The nose of a hollow grapple boom needs a flat roof that is also the base for the swivel's fittings and the floor under their guard. Positions are from the swivel axis, x forward. A 65 mm sleeve passes through at the axis and is also held by the boom's lower skin, 76 mm below. A lock tube with a 32 mm neck and a 38 mm shoulder comes up from below at x 65. The boom's sides, 106 mm over their outer faces, support the roof from beneath. The boom's curved top skin ends 414.6 mm behind the axis, 112 mm wide. The guard is 2 mm sheet whose middle line has its corners at (−409, ±42), (−130, ±99), (52, ±99) and (112, 0), the last three rounded to radii of 4, 40 and 45 mm. The hanging load is 13.5 kN without yield. Rain and bark reach the assembly; 300 are made yearly.

Everything that stands on this plate needs one level face, so it stays flat: 6 mm S355, laser cut, with no bends.

Its outline follows the outer face of the guard, which closes the space below the moving parts without a projecting ledge, except at the tail. At the rear a strip 112 mm wide continues to the top skin and meets it at full width, with 0.1 mm for the weld root. It is wider than the guard's tail, and stands out by up to 13 mm a side over the guard's last 64 mm.

Two holes, 65.2 and 32.2 mm, locate the sleeve and the lock tube before welding. Cutting both in one set-up fixes their 65 mm spacing, on which the lock pin's entry depends. The tube's 38 mm shoulder cannot pass its hole and seats against the underside.

If this plate alone held the sleeve, the load would shear 204 mm of circumference, 6 mm thick: 13.5 kN / 1,225 mm² = 11 MPa. Shear therefore does not decide the thickness.

The model, in CadQuery:

```python
"""Deck. The swivel axis is at x = 991, y = 0, and the top face at z = 978; x runs forward."""

from math import cos, radians, sin
import cadquery as cq

SHEET = 2
SKIN = 5
PLATE = 6
GAP, SEAM = 0.2, 0.1  # play of the sleeve and the lock tube in their holes, root gap of the seam
SKIN_CENTRE = (880, -52)
SKIN_R = 1071.5
SKIN_SLOPES = (51, 16.5)
SKIN_NECK = 56
DECK_TOP = 978
SWIVEL_X = 991
SLEEVE_D = 65
ARM = 65
LOCK_X = SWIVEL_X + ARM
LOCK_NECK = 32
GUARD_HALF = [(582, 42), (861, 99, 4), (1043, 99, 40)]
GUARD_LINE = [*GUARD_HALF, (1103, 0, 45), *[(x, -y, *r) for x, y, *r in GUARD_HALF[::-1]]]


def polar(start, length, angle):
    return start[0] + length * cos(radians(angle)), start[1] + length * sin(radians(angle))


rear = polar(SKIN_CENTRE, SKIN_R - SKIN / 2, 90 + SKIN_SLOPES[1])[0] + SEAM
top = cq.Workplane("XY", origin=(0, 0, DECK_TOP))

deck = (
    top.polyline([c[:2] for c in GUARD_LINE])
    .close()
    .offset2D(SHEET / 2, "intersection")
    .extrude(-PLATE)
)
for x, y, *r in GUARD_LINE:
    if r:
        corner = cq.selectors.NearestToPointSelector((x, y, DECK_TOP - PLATE / 2))
        deck = deck.edges("|Z").edges(corner).fillet(r[0] + SHEET / 2)

deck = deck.union(top.center(rear + 100, 0).rect(200, 2 * SKIN_NECK).extrude(-PLATE))
for x, d in ((SWIVEL_X, SLEEVE_D), (LOCK_X, LOCK_NECK)):
    deck = deck.cut(top.center(x, 0).circle((d + GAP) / 2).extrude(-PLATE))

result = deck
```
